This arm carries a motor on a folding drone and turns 118° about a vertical hinge.

Origin on the hinge axis, x along the beam, z up.
- **Hinge:** seat faces at z = 2.2 and 9.2. Above is a 5.8 mm bore, 1.4 mm long, and from z = 10.7 a 5.9 mm journal. A separate cover closes the arm's underside and carries the lower pivot and a landing leg. The arm roofs the leg's top, which is 10 mm wide and reaches 13.2 mm from the motor's axis, 24° from the beam toward -y.
- **Detent:** a spring nose of 2 mm radius presses toward the axis with 8 N, from 211.5° when open and 93.5° when folded. It should press the arm against the body's stops.
- **Motor:** at (80.4, -4.8), mounting face z = 5.7, three M1.6 threads on a 10 mm circle, 18 mm bell starting 2.5 mm higher. The shaft's end and its 2.8 mm retainer turn below the mounting face, down to 0.8 mm.
- **Wires:** three of 0.8 mm, leaving up the hinge axis.
- **Cover screws:** 1.4 mm thread-forming, at (14, -4.8), (46, -4.8), (82.9, -0.5).

Thrust is 1.1 N upward, motor reaction 0.011 N m. 0 to 40 °C; 100,000 a year.

The arm must be light, hold a motor and hide its wires. Injection-moulded ABS, hollow and open underneath, does all three and draws vertically from the mould.

The beam is 9.6 mm wide and 10.6 mm high, or 11.8 mm with its cover, and has 1.2 mm walls. At the hinge only 6.8 mm of height fits between the seats, so the walls grow to 1.9 mm there. Thrust gives 1.1 N x 80.5 mm = 89 N mm. Across the eye, less one notch, the walls offer (1.9 + 1.5) x 6.8²/6 = 26 mm³: 3.4 MPa.

The trunnion is 5.6 mm in diameter, for 0.2 mm of play in the bore, and 2.9 mm long, so it reaches into the journal. Its 3.3 mm bore passes the three wires.

Two notches, 0.42 mm deep with a 3.5 mm radius, lie 3.5° past the stops. The nose therefore rests on a notch's flank and keeps pressing the arm home.

The motor stands on a 1.2 mm floor with 1.8 mm screw holes and a slot for its wires. Three bosses with 1.1 mm pilots take the cover's screws.

The model, in CadQuery:

```python
"""Front left arm."""

import math
import cadquery as cq

WALL = 1.2
DRAFT = 1.0
CORE_DRAFT = 0.6
PILOT_D = 1.1
BOSS_D = 3.0
FRONT_HINGE, FRONT_MOTOR = (23, -31.5), (89, -77.6)
SWEEP = 31.5  # of an open beam from square
FRONT_FOLD = 118
BEAM_W, BEAM_H = 9.6, 11.8
BEAM_BACK_W, BEAM_EDGE_Z, BEAM_BLEND = 5.4, 10, 4
ROOT_BOTTOM, ROOT_TOP = 2.3, 9.1
ELBOW_X = 12
TOP_RAMP, BOTTOM_RAMP = (16.5, 21.5), (20.5, 23.5)
EYE_R = 4.7
ROOT_WALL, ROOT_END, ROOT_RUNOUT = 1.9, 24.5, 8  # so far the arm's walls are thick and of full depth, with the cover between them
EYE_ROOM_R = EYE_R - ROOT_WALL
NOTCH_R, NOTCH_DEPTH, NOTCH_EDGE_R = 3.5, 0.42, 1.5
NOTCH_LEAD = 3.5  # degrees past each stop: the leaf's nose lies in the notch's hollow flank and presses the arm against the stop
NOTCH_RAMP = (0.6, 1)  # depth and height of the lead-in that pushes the leaf back as the arm goes in
NOTCH_X = EYE_R + NOTCH_R - NOTCH_DEPTH
TRUNNION_D, TRUNNION_L, TRUNNION_BORE = 5.6, 2.9, 3.4
POD_R, POD_BOTTOM, POD_TOP = 9.6, -1.1, 7.8
MOTOR_Z = 5.7  # floor of the motor's recess
COLLAR_TOP = 13.6
LEG_ANGLE = -24  # from the beam
LEG_TOP = (4, 13.2, 10)
LEG_KNEE_Z = 3.6
COVER_SCREWS_X, POD_SCREW = (14, 46), (5, 60)
BELL_D = 18
MOTOR_PCD = 10
MOTOR_THREAD = 1.6


def both(half):
    """A closed outline from its half on the +x side."""
    return [*half, *((-x, y) for x, y in reversed(half))]


def box(x0, x1, y0, y1):
    return [(x0, y0), (x1, y0), (x1, y1), (x0, y1)]


def octagon(x0, x1, y0, y1, corner):
    return [(x0 + corner, y0), (x1 - corner, y0), (x1, y0 + corner), (x1, y1 - corner), (x1 - corner, y1), (x0 + corner, y1), (x0, y1 - corner), (x0, y0 + corner)]


def turned(points, angle, to=(0, 0)):
    c, s = math.cos(math.radians(angle)), math.sin(math.radians(angle))
    return [(to[0] + c * x - s * y, to[1] + s * x + c * y) for x, y in points]


def inset(outline, by):
    """The outline with every side moved inward."""
    points = [cq.Vector(*p) for p in outline]
    way = math.copysign(1, sum(a.cross(b).z for a, b in zip(points, points[1:] + points[:1])))
    normals = [cq.Vector(0, 0, way).cross(b - a).normalized() for a, b in zip(points, points[1:] + points[:1])]
    corners = [p + (m + n) * (by / (1 + m.dot(n))) for p, m, n in zip(points, normals[-1:] + normals[:-1], normals)]
    return [(p.x, p.y) for p in corners]


def narrowing(height, slope=DRAFT):
    return height * math.tan(math.radians(slope))


def prism(outline, start, end, slope=DRAFT):
    """An outline, true at start, extruded to end and narrowing by slope on the way."""
    base = cq.Workplane("XY", origin=(0, 0, start)).polyline(outline).close()
    if not slope:
        return base.extrude(end - start)
    top = inset(outline, narrowing(abs(end - start), slope))
    return base.workplane(offset=end - start).polyline(top).close().loft(ruled=True)


def pin(at, root, tip, d, slope=CORE_DRAFT):
    """A boss or a core pin: d at its tip, wider at its root by the draft."""
    length = abs(tip - root)
    place = cq.Vector(*at, root), cq.Vector(0, 0, math.copysign(1, tip - root))
    if slope:
        solid = cq.Solid.makeCone(d / 2 + narrowing(length, slope), d / 2, length, *place)
    else:
        solid = cq.Solid.makeCylinder(d / 2, length, *place)
    return cq.Workplane(obj=solid)


def bar(profile, start, end, on="YZ"):
    return cq.Workplane(on).workplane(offset=start).polyline(profile).close().extrude(end - start)


def motor_place():
    """The motor's centre in the arm's own frame. The arm has its beam on the -y side of its hinge."""
    hinge, motor = FRONT_HINGE, FRONT_MOTOR
    return turned([(motor[0] - hinge[0], -abs(motor[1] - hinge[1]))], SWEEP)[0]


def root_outline():
    """Corners of the root, from the tangent on the eye to the elbow: the side that leads in opening, then the other."""
    _, y = motor_place()
    sides = []
    for s in (-1, 1):
        elbow = (ELBOW_X, y + s * BEAM_W / 2)
        angle = math.atan2(elbow[1], elbow[0]) + s * math.acos(EYE_R / math.hypot(*elbow))
        sides.append([(EYE_R * math.cos(angle), EYE_R * math.sin(angle)), elbow])
    return sides


def leg_outline(depth=0):
    inner, outer, width = LEG_TOP
    if depth:
        outline = box(inner + depth, outer - depth, depth - width / 2, width / 2 - depth)
    else:
        outline = octagon(inner, outer, -width / 2, width / 2, 1.0)
    return turned(outline, LEG_ANGLE, motor_place())


def notch_angles():
    """Where the eye has the notches for the open and the folded arm."""
    opened = 180 + SWEEP
    return opened + NOTCH_LEAD, opened - FRONT_FOLD - NOTCH_LEAD


def notch_ramp():
    depth, height = NOTCH_RAMP
    return pin(turned([(NOTCH_X, 0)], notch_angles()[0])[0], ROOT_BOTTOM, ROOT_BOTTOM + height, 2 * NOTCH_R, math.degrees(math.atan2(depth, height)))


def notch_edge(angle, side, by):
    """Start, middle and end of the rounding between the eye and a notch, moved inward."""
    a, b = EYE_R - NOTCH_EDGE_R, NOTCH_R + NOTCH_EDGE_R
    turn = math.degrees(math.acos((a**2 + NOTCH_X**2 - b**2) / (2 * a * NOTCH_X)))
    centre = cq.Vector(*turned([(a, 0)], angle + side * turn)[0])
    to_eye = centre.normalized()
    to_notch = (cq.Vector(*turned([(NOTCH_X, 0)], angle)[0]) - centre).normalized()
    return [centre + way * (NOTCH_EDGE_R - by) for way in (to_eye, (to_eye + to_notch).normalized(), to_notch)]


def beam_outline(z):
    """The beam and its eye at a height, narrowed by the draft, with the ridden half of each notch."""
    x, y = motor_place()
    by = narrowing(z)
    radius = EYE_R - by
    (a, b), (d, c) = root_outline()
    flare = [(x - 12.5, BEAM_W / 2), (x - 6.5, 7.2)]
    beam = [a, b, *((u, y - v) for u, v in flare), *((u, y + v) for u, v in reversed(flare)), c, d]
    first, last = (cq.Vector(*p).normalized() * radius for p in (a, d))

    wire = cq.Workplane("XY", origin=(0, 0, z)).moveTo(first.x, first.y)
    for corner in [*inset(beam, by)[1:-1], (last.x, last.y)]:
        wire = wire.lineTo(*corner)
    opened, folded = notch_angles()
    for angle, ridden in ((folded, 1), (opened, -1)):
        centre = cq.Vector(*turned([(NOTCH_X, 0)], angle)[0])
        bottom = cq.Vector(*turned([(NOTCH_X - NOTCH_R - by, 0)], angle)[0])
        idle = cq.Vector(*turned([(radius, 0)], angle - 5 * ridden)[0])
        eye, middle, notch = notch_edge(angle, ridden, by)
        flank = centre + ((bottom - centre) + (notch - centre)).normalized() * (NOTCH_R + by)
        if ridden > 0:
            wire = wire.threePointArc((last + idle).normalized() * radius, idle).lineTo(bottom.x, bottom.y)
            wire = wire.threePointArc(flank, notch).threePointArc(middle, eye)
            last = eye
        else:
            wire = wire.threePointArc((last + eye).normalized() * radius, eye).threePointArc(middle, notch)
            wire = wire.threePointArc(flank, bottom).lineTo(idle.x, idle.y)
            last = idle
    return wire.threePointArc((last + first).normalized() * radius, first).close().val()


def idle_flank(angle, side, height):
    """The half of a notch that the leaf doesn't ride over, with a sharp edge."""
    half = cq.Solid.makeCone(NOTCH_R, NOTCH_R + narrowing(height), height, angleDegrees=180)
    return (
        cq.Workplane(obj=half)
        .rotate((0, 0, 0), (0, 0, 1), 0 if side > 0 else 180)
        .translate((NOTCH_X, 0, 0))
        .rotate((0, 0, 0), (0, 0, 1), angle)
    )


def arm_blank():
    """The arm as seen from above, drafted."""
    height = BEAM_H + 1
    opened, folded = notch_angles()
    beam = (
        cq.Workplane(obj=cq.Solid.makeLoft([beam_outline(0), beam_outline(height)], True))
        .cut(idle_flank(opened, 1, height))
        .cut(idle_flank(folded, -1, height))
    )
    pod = pin(motor_place(), 0, height, 2 * (POD_R - narrowing(height)), DRAFT)
    return beam.union(pod).union(prism(leg_outline(), 0, height))


def under_rim():
    """All that lies under the arm's rim, which is its underside at the root and lies on the cover beyond."""
    x0, x1 = BOTTOM_RAMP
    end = ROOT_END
    return bar([(-60, -70), (150, -70), (150, WALL), (end + 0.3, WALL), (end, 0), (x1, 0), (x0, ROOT_BOTTOM), (-60, ROOT_BOTTOM)], -70, 70, "XZ")


def over_leg(depth=0):
    """All that lies above the slope from the pod's top to the leg's knee."""
    edge = POD_R + 0.3
    top = turned([(edge, 0)], LEG_ANGLE, motor_place())[0]
    normal = (*turned([(POD_TOP - LEG_KNEE_Z, 0)], LEG_ANGLE)[0], LEG_TOP[1] - edge)
    slope = cq.Plane(origin=(*top, POD_TOP), normal=normal)
    return cq.Workplane(slope).workplane(offset=-depth).rect(200, 200).extrude(100)


def over_arm(depth=0):
    """All that lies above the arm's back and the two chamfers that blend into it."""
    x, y = motor_place()
    lead = 0.3 * depth
    top = [(-10, ROOT_TOP), (TOP_RAMP[0] + lead, ROOT_TOP), (TOP_RAMP[1] + lead, BEAM_H), (x - 14 - lead, BEAM_H), (x - 10.6 - lead, POD_TOP), (x + 20, POD_TOP)]
    high, low = BEAM_H - 1.3 * depth, BEAM_EDGE_Z - 1.3 * depth
    edges = [(y + v, z) for v, z in both([(BEAM_BACK_W / 2, high), (BEAM_W / 2, low), (BEAM_W / 2, 19)])]
    back = bar(edges, TOP_RAMP[0] + 0.1, x - 10.8).edges("|X").edges(">>Z[1]").fillet(BEAM_BLEND - depth)
    return bar([*((u, z - depth) for u, z in top), (x + 20, 20), (-10, 20)], -30, 30, "XZ").union(back)


def arm_room():
    """The hollow of the arm, between thick walls at the root."""
    x, y = motor_place()
    half, wide = BEAM_W / 2 - ROOT_WALL, BEAM_W / 2 - WALL
    eye = turned([(0, EYE_ROOM_R - 0.05), (0, 0.05 - EYE_ROOM_R)], math.degrees(math.atan2(y, ELBOW_X)))
    side = [(ROOT_END, half), (ROOT_END + ROOT_RUNOUT, wide), (x, wide)]
    beam = [*eye, (ELBOW_X + 0.4, y - half), *((u, y - v) for u, v in side), *((u, y + v) for u, v in reversed(side)), (ELBOW_X - 0.3, y + half)]
    by = narrowing(BEAM_H, CORE_DRAFT)
    return (
        prism(beam, 0, BEAM_H, CORE_DRAFT)
        .union(pin((0, 0), 0, BEAM_H, 2 * (EYE_ROOM_R - by)))
        .union(pin((x, y), 0, BEAM_H, 2 * (POD_R - WALL - by)))
        .union(prism(leg_outline(WALL), 0, BEAM_H, CORE_DRAFT))
        .cut(over_arm(WALL))
        .cut(pin((x, y), BEAM_H, MOTOR_Z - WALL, 2 * POD_R, DRAFT))
        .cut(prism(box(x, x + 20, y - 20, y + 20), MOTOR_Z - WALL, BEAM_H, 0))
        .cut(over_leg(WALL))
    )


def cover_screws():
    """Place of each screw of the arm's cover, and the height of the cover's underside there."""
    x, y = motor_place()
    return [((COVER_SCREWS_X[0], y), ROOT_BOTTOM), ((COVER_SCREWS_X[1], y), 0), (turned([(POD_SCREW[0], 0)], POD_SCREW[1], (x, y))[0], POD_BOTTOM)]


def motor_holes(at):
    return [turned([(MOTOR_PCD / 2, 0)], angle, at)[0] for angle in (0, 120, 240)]


def arm():
    x, y = motor_place()
    # shields the motor's leads
    collar = pin((x, y), POD_TOP - 0.3, COLLAR_TOP, BELL_D + 2.6, 6).intersect(
        bar([(y - 5.3, POD_TOP - 0.3), (y + 5.3, POD_TOP - 0.3), (y + 3.2, COLLAR_TOP), (y - 3.2, COLLAR_TOP)], x - 13, x)
    )
    trunnion = pin((0, 0), ROOT_TOP, ROOT_TOP + TRUNNION_L, TRUNNION_D, 0).faces(">Z").edges().chamfer(0.3)
    part = (
        arm_blank()
        .cut(over_arm())
        .cut(over_leg())
        .union(collar)
        .cut(under_rim())
        .cut(notch_ramp())
        .cut(arm_room())
        .cut(pin((x, y), COLLAR_TOP + 1, POD_TOP, BELL_D + 0.7, DRAFT))
        .cut(pin((x, y), POD_TOP, MOTOR_Z, 2 * (POD_R - WALL) - 0.4, DRAFT))
        .union(trunnion)
        .cut(pin((0, 0), ROOT_TOP + TRUNNION_L, ROOT_TOP - 2, TRUNNION_BORE - 0.1))
    )
    for (at, z), roof in zip(cover_screws(), (ROOT_TOP, BEAM_H, MOTOR_Z)):
        part = part.union(pin(at, roof - WALL / 2, z + 2.3, BOSS_D))
        part = part.cut(pin(at, z + 2.3, z + 5.8, PILOT_D, 0))
    for at in motor_holes((x, y)):
        part = part.cut(pin(at, MOTOR_Z, MOTOR_Z - WALL, MOTOR_THREAD + 0.2, 0))
    part = part.cut(pin((x, y), MOTOR_Z, MOTOR_Z - WALL, 4, 0))  # clears the shaft's end
    return part.cut(prism(octagon(x - 7.4, x - 4.2, y - 1.9, y + 1.9, 0.6), MOTOR_Z, MOTOR_Z - WALL, 0))  # way for the leads


result = arm()
```
